- Carries a height radar under the plastic tank of a spraying drone.
- Datum: the middle of four M4 threads in the tank, at (±52, ±25) mm.
- Those threads stand on pads 3 mm proud of the tank's wall. The tank shrinks unevenly: the distance between opposite threads varies by ±1.7 mm, along the lines through the middle.
- The radar must stay centred all the same.
- Radar: 85 g, case 94 x 52 mm, with four feet 3 mm thick that have 3.4 mm holes at (±52, ±10) mm. It comes off without removing the carrier.
- Room: 35 mm from the middle to the tank's edge in y.
- Load: 3 g, so 2.5 N.
- Pesticide mist and washing.
- 2,000 a year.

The load is trivial; the tank's scatter is the problem. Round holes wide enough for it would let the radar sit off centre. I use four slots, 4.8 x 6 mm, that point at the plate's middle. Each lets its screw move ±1 mm along the line of shrinkage, so opposite screws take up ±2 mm, while the slots' flanks keep the plate centred to ±0.9 mm in x and ±0.4 mm in y.

The plate is 120 x 66 mm, which fits the 35 mm to the tank's edge. Four holes at (±52, ±10) take M3 clinch nuts. They are 4.25 mm wide, +0.08/-0: the nuts' shanks measure up to 4.22 mm, so a 4.2 mm hole would be up to 0.02 mm too tight. The nuts lie in the 3 mm space behind the plate, so the radar unscrews from outside.

A 70 x 36 mm window under the radar's case removes about 10 g. The sheet is 1.52 mm 6061-T6. Laser cutting makes outline, slots and window in one go without a tool, and anodising protects it.

The part in build123d (millimetres):

```python
"""Chin plate."""

import math
from build123d import *

PLATE_T = 1.52
SHRINK_SLOT_W = 4.8
CARRIER_SLOT_L = 6
CHIN_PLATE, CHIN_PLATE_SCREWS, CHIN_SCREWS = (120, 66), (52, 25), (52, 10)


def corners(x, y):
    return [(-x, -y), (x, -y), (x, y), (-x, y)]


def shrink_slots(screws, length):
    """Four slots that point at a plate's middle: the inserts move along them as the tank shrinks, and their flanks keep the plate centred."""
    with BuildSketch() as slots:
        for x, y in corners(*screws):
            with Locations((x, y)):
                SlotOverall(length, SHRINK_SLOT_W, rotation=math.degrees(math.atan2(y, x)))
    return slots.sketch


CLINCH_HOLE = 4.25  # +0.08/-0, for an M3 clinch nut
size = CHIN_PLATE
screws = CHIN_PLATE_SCREWS
nuts = CHIN_SCREWS
window = (70, 36)

with BuildPart() as plate:
    with BuildSketch():
        RectangleRounded(*size, 6)
        RectangleRounded(*window, 6, mode=Mode.SUBTRACT)
        add(shrink_slots(screws, CARRIER_SLOT_L), mode=Mode.SUBTRACT)
        with Locations(*corners(*nuts)):
            Circle(CLINCH_HOLE / 2, mode=Mode.SUBTRACT)
    extrude(amount=PLATE_T)

result = plate.part
```
